The seller's name goes on this plate, fixed to the wooden base of a counter-top hand punch where customers see it. Two round-head wood screws, 2.2 mm with 4.1 mm heads, enter pilots 34 mm from the base's free end and 24 mm either side of its centre line; a second plate ends at 19 mm from that end, and the lowered handle hangs over the base from 52 mm on. The base is 84 mm wide with 6 mm rounded edges. It is handled and dusted but never loaded, and 1,000 are wanted each year, with no budget for a stamping die.

Brass suits a wooden base on show and needs no coating indoors. With no stamping die, the outline is laser cut from 0.91 mm sheet, and the plate is tumbled to soften its edges.

An ellipse of 29 × 56 mm lies across the base, from 19.5 to 48.5 mm. It therefore clears the other plate and isn't hidden by the lowered handle.

The field is milled 0.3 mm deep and leaves a raised rim 1.5 mm wide, which frames the name and shields it from wear. The screw heads sit inside the field, 0.45 mm from the rim at the plate's tips.

The seller's name is engraved in the field, in the same clamping as the milling, since a blank plate would miss its one purpose. The lettering keeps within 40 × 10 mm, in the middle of the 43.9 mm between the screw heads, so it stays 1.95 mm clear of each. It is 0.2 mm deep and leaves 0.41 mm of brass under it, enough for a plate that is never loaded. The letters are cut from the seller's artwork, so the program draws the field plain and gives their place and depth in a note.

The holes are 2.7 mm for the 2.2 mm screws, so small errors in the pilots don't matter. Each keeps 2.65 mm of metal to the tip, nearly three thicknesses.

CAD program (CadQuery, mm):

```python
"""Oval plate.

The origin is the middle of its underside, on top of the base: 34 mm from the base's free end, on its centre line.
X runs along the base and Z points up.
The seller's name is engraved from the seller's artwork and isn't drawn here: 0.2 mm deep in the middle of the field,
within 40 mm along Y and 10 mm along X.
"""

import cadquery as cq

PLATE_T, PLATE_HOLE = 0.91, 2.7  # 20 gauge
OVAL_L = 56
OVAL_W = 29
OVAL_PITCH = 48
OVAL_RIM, OVAL_FIELD = 1.5, 0.3  # a raised rim round a sunk field

plate = (
    cq.Workplane("XY")
    .ellipse(OVAL_W / 2, OVAL_L / 2)
    .extrude(PLATE_T)
    .faces(">Z")
    .workplane(origin=(0, 0, 0))
    .ellipse(OVAL_W / 2 - OVAL_RIM, OVAL_L / 2 - OVAL_RIM)
    .cutBlind(-OVAL_FIELD)
    .faces(">Z")
    .workplane(origin=(0, 0, 0))
    .pushPoints([(0, -OVAL_PITCH / 2), (0, OVAL_PITCH / 2)])
    .hole(PLATE_HOLE)
)

result = plate
```
